Front half of an earbud in a hearing protector. It must block outside noise even with the electronics off, so no air may leak past it.

All lengths run forward from its joint with the rear cap.
- Cap: 9.2 mm across; its spigot, 7.1 across, reaches 1.5 mm in.
- Cord: enters sideways at the joint, in a soft neck 2.2 across; half of it lies in this part.
- Speaker: 6.0 across, 3.0 thick, sound from its front.
- Ear tip: foam on a soft tube, bore 3.6, outside 4.8, 12.5 long. The user changes it by hand, but it must not stay behind in the ear.
- A mesh disc, 3.4 across, is stuck over the sound outlet against wax.
- Ear wax and sweat.
- 60,000 a year.

The tip must come off by hand but not in the ear, so it is held by stretch. The nozzle is 3.9 mm across with a barb of 4.1 mm, half a millimetre over the tube's bore. Beyond the barb it tapers to 3.6 mm, which starts the tube and leaves a flat end for the mesh. The nozzle is 6.5 mm long, and the tube stops on the shoulder behind it.

Inside, the speaker drops into a 6.2 mm bore and is glued against a shoulder 6.4 mm in. That closes the way past its rim. From there a short cone leads to a 1.8 mm sound bore, which leaves the nozzle about 1 mm of wall.

The half-round notch for the cord is cut for 2.0 mm, so it squeezes the 2.2 mm neck.

ABS glues well and moulds crisply. The mould splits along the axis for the barb, and one pin forms the whole inside.

The part in CadQuery (millimetres):

```python
"""Barrel."""

import cadquery as cq

PLAY = 0.1
SQUEEZE = 0.2  # on the diameter of soft necks in their holes
SLEEVE_D = 2.2
BUD_D = 9.2
BARREL_L = 8
SHOULDER_D = 8.6
BAND_L = 2.8
TUBE_BORE = 3.6
NOZZLE_D, NOZZLE_BARB, NOZZLE_L, SOUND_D, SPIGOT_D, SPIGOT_L = 3.9, 4.1, 6.5, 1.8, 7.1, 1.5
DRIVER_D = 6
DRIVER_SEAT = 6.4


def turned(*outline):
    """A solid about z from (diameter, z) points."""
    return cq.Workplane("XZ").polyline([(d / 2, z) for d, z in outline]).close().revolve(360, (0, 0, 0), (0, 1, 0))


def barrel_room(past=0):
    end, seat, mouth = BARREL_L + NOZZLE_L, DRIVER_D + 2 * PLAY, SPIGOT_D + 2 * PLAY
    return turned((0, -past), (mouth, -past), (mouth, 0), (mouth - 0.05, SPIGOT_L + 0.2), (seat + 0.1, SPIGOT_L + 1.4), (seat, DRIVER_SEAT), (DRIVER_D - 1.2, DRIVER_SEAT),
                  (SOUND_D + 0.2, BARREL_L - 0.9), (SOUND_D, end), (SOUND_D, end + past), (0, end + past))


def sleeve_notch():
    return cq.Workplane("YZ").circle((SLEEVE_D - SQUEEZE) / 2).extrude(BUD_D)


end = BARREL_L + NOZZLE_L
barrel = (
    turned((0, 0), (BUD_D - 0.5, 0), (BUD_D, 0.3), (BUD_D, BAND_L), (SHOULDER_D, BARREL_L), (NOZZLE_D, BARREL_L), (NOZZLE_D, end - 2.3),
           (NOZZLE_BARB, end - 2), (TUBE_BORE, end), (0, end))
    .cut(barrel_room(1))
    .cut(sleeve_notch())
)

result = barrel
```
